Two brackets hold a stirrer head on its 30 mm tilting shaft. Design one that serves on both sides.

With the shaft's axis as datum, the head's sheet base lies 61.5 mm below it. M5 screws come up through the base 14 mm in front of the axis and 22 mm behind it. The bracket's mid-plane is 31 mm from the head's middle, and the base's side starts to bend up 38 mm from the middle. The cover's underside is 32 mm above the axis, and the head's rear wall is 35 mm behind it.

The shaft has a 2.55 mm hole on top, in the bracket's mid-plane, for an M4 set screw with a dog point, which fixes the angle. The grip must be releasable from above. A hard pull on the lever puts 9 N m on each bracket. Inside a warm, covered head; 1,000 a year.

Each bracket has to grip a plain shaft and pass 9 N m to a thin base. I mill it from 6061-T6 flat bar, 12 mm thick. That puts its outer face 37 mm from the head's middle, 1 mm short of the base's bend.

The 30 mm bore is made before the 4 mm slit, which runs from it to the rear edge. An M6 pinch screw, 23.5 mm behind the axis, closes the slit. It enters from above through a 6.6 mm hole and threads into the lower half.

Straight above the shaft, 7 mm of metal holds the M4 set screw whose dog point fixes the angle. The clamp therefore need not hold the angle by friction alone.

The foot is 56 mm long, with two M5 threads 12 mm deep and 36 mm apart. At 9 N m they see 9,000 / 36 = 250 N each. The top stands 22 mm above the axis, which leaves room for the pinch screw's head under the cover.

The part in FreeCAD (millimetres):

```python
"""Shaft clamp, drawn on its side: the shaft's axis is z, x points to the rear and y up. AXIS_Z and HEAD_Z are heights above the counter."""

import FreeCAD as App
import Part
from FreeCAD import Vector

GA16 = 1.52
CLEAR = {3: 3.4, 4: 4.5, 5: 5.5, 6: 6.6, 10: 11}
PITCH = {3: 0.5, 4: 0.7, 5: 0.8, 6: 1, 10: 1.5}
AXIS_Z = 415
SHAFT_D = 30
HEAD_Z = 352
BED_Z = HEAD_Z + GA16
CLAMP_T = 12
CLAMP_FRONT = -24
CLAMP_REAR = 32
CLAMP_TOP = 22
CLAMP_SLIT = 4
CLAMP_FOOT, CLAMP_SCREWS, CLAMP_TAP, PINCH_AT, PINCH_TAP = BED_Z - AXIS_Z, (-14, 22), 12, 23.5, 16


def drilled(d, depth, at, into, tapped=False):
    """A blind hole with the drill's point; a thread is drilled three pitches deeper at its core size."""
    core, end = (d - PITCH[d], depth + 3 * PITCH[d]) if tapped else (d, depth)
    hole = Part.makeCylinder(core / 2, end, at, into)
    hole = hole.fuse(Part.makeCone(core / 2, 0, 0.3 * core, at + into * end, into))
    if tapped:
        hole = hole.fuse(Part.makeCylinder(d / 2, depth, at, into))
    return hole.removeSplitter()


up = Vector(0, 1, 0)
down = Vector(0, -1, 0)

clamp = Part.makeBox(CLAMP_REAR - CLAMP_FRONT, CLAMP_TOP - CLAMP_FOOT, CLAMP_T,
                     Vector(CLAMP_FRONT, CLAMP_FOOT, -CLAMP_T / 2))
top_front = [e for e in clamp.Edges
             if e.CenterOfMass.isEqual(Vector(CLAMP_FRONT, CLAMP_TOP, 0), 1e-4)]
clamp = clamp.makeFillet(20, top_front)

clamp = clamp.cut(Part.makeCylinder(SHAFT_D / 2, CLAMP_T, Vector(0, 0, -CLAMP_T / 2)))
clamp = clamp.cut(Part.makeBox(CLAMP_REAR, CLAMP_SLIT, CLAMP_T, Vector(0, -CLAMP_SLIT / 2, -CLAMP_T / 2)))

clamp = clamp.cut(Part.makeCylinder(CLEAR[6] / 2, CLAMP_TOP, Vector(PINCH_AT, 0, 0), up))
clamp = clamp.cut(Part.makeCylinder(2, CLAMP_TOP, Vector(0, 0, 0), up))  # M4
clamp = clamp.cut(drilled(6, PINCH_TAP, Vector(PINCH_AT, 0, 0), down, tapped=True))
for x in CLAMP_SCREWS:
    clamp = clamp.cut(drilled(5, CLAMP_TAP, Vector(x, CLAMP_FOOT, 0), up, tapped=True))

result = clamp.removeSplitter()
Part.show(result)
```
